Between pairs of emitters, an ionizing bar blows extra air at the work through small nozzles, 20,000 a year, each passing about 8 L/min at 0.2 MPa and bearing 0.5 MPa. Measured from the rail's underside, each seat is tapped M6 from 2.5 to 12 mm up, where it opens into the air duct, and has round its mouth a recess 9.8 mm across and 1.2 mm deep for an O-ring of 6 mm bore and 1.5 mm cord. The nozzle must unscrew from below for cleaning and stay above the rims of the emitter cups, 10 mm below the underside; a bare strip at ±7 kV runs 19.5 mm above that face, and there is ozone about.

A 0.6 mm hole sets the flow: 0.28 mm² × 200 m/s × 3 × 0.8 gives 8 L/min at 0.2 MPa. It goes through a web only 1.5 mm thick, since the nozzle is cored from both ends, 7 mm wide below and 2.2 mm wide in the stud. The coring also keeps the walls at about 2 to 3 mm, which suits moulding, and puts the hole 6.8 mm up inside, away from a wiping cloth.

The M6 stud is 12 mm long and ends level with its seat. In metal it would bring a conductor to 7.5 mm from the live strip, so I use PBT-GF30 V0.

The body's shoulder closes the recess and squeezes the ring by 0.3 mm, or 20%. Its two flats are 10.6 mm apart, because they must still cover the 9.8 mm recess. The 13 mm rim ends 9.3 mm below the rail, inside the limit.

The stud is moulded plain and its thread cut afterwards. Slides for a moulded thread would leave a parting line across the sealing face.

CAD program (build123d, mm):

```python
"""Air jet, upright as fitted: z = 0 is level with the emitter cups' rims, and the rail's underside is at RAIL_Z."""

from math import radians, tan
from build123d import *

DRAFT = 0.6
CUT, ASIDE = Mode.SUBTRACT, Mode.PRIVATE
UP = (Align.CENTER, Align.CENTER, Align.MIN)
RAIL_Z = 10
ORIFICE_D = 0.6
JET_Z, JET_D, JET_AF, JET_RIM, JET_RIM_H = 0.7, 12, 10.6, 13, 2.5
JET_THREAD = 6
JET_STUD = 12
JET_WEB = (7.5, 9)


def drafted(sketch, plane, length, mode=Mode.ADD, angle=DRAFT):
    """Extrudes a sketch from a plane, narrowing by the mould's draft."""
    prisms = extrude(sketch.sketch, length, dir=(0, 0, 1), mode=ASIDE).solids()
    add([plane * p.draft(p.faces().filter_by(Plane.XY, reverse=True), Plane.XY, angle) for p in prisms], mode=mode)


def rising(z):
    return Plane.XY.offset(z)


def pins(places, d, root, tip, mode=Mode.ADD):
    """Drafted round bosses or cored holes, d across at the root."""
    length = abs(tip - root)
    with Locations(*[Location((x, y, root), (0 if tip > root else 180, 0, 0)) for x, y in places]):
        Cone(d / 2, d / 2 - length * tan(radians(DRAFT)), length, align=UP, mode=mode)


def rounds(places, d, low, high, mode=Mode.ADD):
    """Parallel round pegs or seats."""
    with Locations(*[(x, y, low) for x, y in places]):
        Cylinder(d / 2, high - low, align=UP, mode=mode)


machined = True

rim_z, top = JET_Z + JET_RIM_H, RAIL_Z + JET_STUD
with BuildPart() as part:
    pins([(0, 0)], JET_RIM, rim_z, JET_Z)
    fillet(part.edges().sort_by(Axis.Z)[0], 0.8)
    with BuildSketch(mode=ASIDE) as body:
        Circle(JET_D / 2)
        Rectangle(2 * JET_D, JET_AF, mode=Mode.INTERSECT)
    drafted(body, rising(rim_z), RAIL_Z - rim_z)
    if machined:
        rounds([(0, 0)], JET_THREAD, RAIL_Z, top)
        chamfer(part.edges().sort_by(Axis.Z)[-1], 0.5)
        rounds([(0, 0)], ORIFICE_D, JET_Z, top, CUT)
    else:
        pins([(0, 0)], JET_THREAD + 0.5, RAIL_Z, top)
    pins([(0, 0)], 7, JET_Z, JET_WEB[0], CUT)
    pins([(0, 0)], 2.2, top, JET_WEB[1], CUT)

result = part.part
```
